Light blocks up to 25 mm wide are held between two robot fingers, and this is the one on the motor's side; 100 a year are needed. Its front pivot is the datum, y toward the tip: the rear pivot is at y −19, and the opposing finger meets it at about x −21, y 33. At each pivot it holds a 4.8 mm thick link that turns on a 4.5 mm sleeve, 8 mm long, drawn tight by an M3 screw and nut. The linkage tilts the finger 2° tip-inward when shut and about 1.2° outward on a 25 mm block. The tip takes up to 3.9 N with the motor stalled on a 25 mm block, and every gram here loads the robot's shoulder.

The finger is forked over both links, so each pivot is held on both sides. The gap is 5.2 mm. That is the link, 0.2 mm of end play, and one more 0.2 mm layer for the side printed on support.

Each sleeve drops in through the upper jaw and link and stands 0.4 mm deep in the lower jaw. The screw then clamps the sleeve and leaves the link free.

From the pivots the finger sweeps sideways to the meeting line. Its gripping face leans 1.5° toward the tip, which nearly cancels the outward tilt on a 25 mm block. Nine grooves, 0.4 mm deep at 1.2 mm pitch, roughen it.

It is a light PLA print, 12.2 mm thick, with a 3.6 mm deep pocket underneath to save mass. It prints on its top face, pocket up.

The model, in CadQuery:

```python
"""Driven finger."""

import math
import cadquery as cq

PLAY = 0.15  # a side, where prints push together
EDGE = 0.4  # chamfer on bed edges, seams and lead-ins
M3_CLEAR = 3.3
M3_BORE = 6.2
LAYER = 0.2  # thicknesses that mate are whole layers
NUT_AF = 5.5
PIVOT_NUT_SUNK = 1.4
LINK_T = 4.8
FINGER_SLEEVE_L = 8
SLEEVE_SEAT = 4.7
END_PLAY = 0.2
FINGER_PITCH, FINGER_T, FINGER_W, JAW_T = 19, 12.2, 8.6, 3.6
FORK_GAP = LINK_T + END_PLAY + LAYER  # a layer more on the side that is printed on support
FINGER_SLEEVE_Z = JAW_T - 2 * LAYER
FACE_X, TIP_Y, TIP_R, KNUCKLE_Y = -21, 33.2, 2.4, 1.5
FACE_LEAN = 1.5  # degrees toward the tip, so that the faces close nearly parallel on 25 mm
HEEL, HOLLOW, THROAT_R = (-20.4, 4.4), (-19.3, 14), 6.5
SERRATION_FROM, SERRATION_PITCH, SERRATION_DEEP, SERRATIONS = 21, 1.2, 0.4, 9
FINGER_POCKET, FINGER_POCKET_DEEP = [(-17.4, 32), (-17.4, 7.6), (-7.5, 7.6), (-4.4, 11.4)], 3.6
SLOT_END = 8


def nut_room(depth, points):
    return (
        cq.Workplane("XY")
        .pushPoints(points)
        .polygon(6, (NUT_AF + 2 * PLAY) / math.cos(math.pi / 6))
        .extrude(depth)
    )


def on_face(y):
    """A point of a finger's gripping face."""
    return FACE_X + (TIP_Y - y) * math.tan(math.radians(FACE_LEAN)), y


r, tip = FINGER_W / 2, (FACE_X + TIP_R, TIP_Y)


def on_tip(angle):
    """A point of the rounded tip."""
    return tip[0] + TIP_R * math.cos(angle), tip[1] + TIP_R * math.sin(angle)


to_knuckle = (r - tip[0], KNUCKLE_Y - tip[1])
back = math.atan2(to_knuckle[1], to_knuckle[0]) + math.acos(TIP_R / math.hypot(*to_knuckle))
pivots, head_z = [(0, 0), (0, -FINGER_PITCH)], FINGER_SLEEVE_Z + FINGER_SLEEVE_L

jaw = (
    cq.Workplane("XY")
    .moveTo(HEEL[0], HEEL[1] + 3)
    .lineTo(*HEEL)
    .lineTo(-r, HEEL[1])
    .lineTo(-r, -FINGER_PITCH)
    .threePointArc((0, -FINGER_PITCH - r), (r, -FINGER_PITCH))
    .lineTo(r, KNUCKLE_Y)
    .lineTo(*on_tip(back))
    .threePointArc(on_tip((back + math.pi) / 2), (FACE_X, TIP_Y))
    .lineTo(*on_face(SERRATION_FROM))
    .threePointArc(HOLLOW, (HEEL[0], HEEL[1] + 3))
    .close()
    .extrude(FINGER_T)
)
for corner, radius in (((-r, HEEL[1]), THROAT_R), (HEEL, 1.5), ((r, KNUCKLE_Y), r)):
    jaw = jaw.edges(cq.selectors.NearestToPointSelector((*corner, FINGER_T / 2))).fillet(radius)
jaw = jaw.faces("<Z or >Z").edges().chamfer(EDGE)

serrations = (
    cq.Workplane("XY")
    .pushPoints([on_face(SERRATION_FROM + (k + 1) * SERRATION_PITCH) for k in range(SERRATIONS)])
    .polygon(4, 2 * SERRATION_DEEP)
    .extrude(FINGER_T)
)
screws = cq.Workplane("XY").pushPoints(pivots).circle(M3_CLEAR / 2).extrude(FINGER_T)
jaw = jaw.cut(serrations).cut(screws).cut(nut_room(PIVOT_NUT_SUNK, pivots))

# Each sleeve drops in through the upper jaw and the link, and stands in the lower jaw; the screw's head bears on it
heads = (
    cq.Workplane("XY", origin=(0, 0, head_z))
    .pushPoints(pivots)
    .circle(M3_BORE / 2)
    .extrude(FINGER_T - head_z)
)
jaw = (
    jaw.cut(heads)
    .copyWorkplane(cq.Workplane("XY", origin=(0, 0, head_z)))
    .pushPoints(pivots)
    .cskHole(SLEEVE_SEAT, M3_BORE, 90, depth=FINGER_SLEEVE_L)
)

pocket = (
    cq.Workplane("XY")
    .polyline(FINGER_POCKET)
    .close()
    .extrude(FINGER_POCKET_DEEP)
    .edges("|Z and (not >Y)")
    .fillet(2)
    .edges("|Z and >Y")
    .fillet(0.8)
    .faces(">Z")
    .edges()
    .fillet(0.7)
)

# the fork for both links
fork = (
    cq.Workplane("XY", origin=(0, 0, JAW_T))
    .polyline([
        (-3 * r, HEEL[1] - 0.2),
        (-3 * r, -2 * FINGER_PITCH),
        (2 * r, -2 * FINGER_PITCH),
        (2 * r, SLOT_END),
        (-r / 4, SLOT_END),
        (-1.4 * r, HEEL[1] + 0.4),
    ])
    .close()
    .extrude(FORK_GAP)
)

result = jaw.cut(pocket).cut(fork)
```
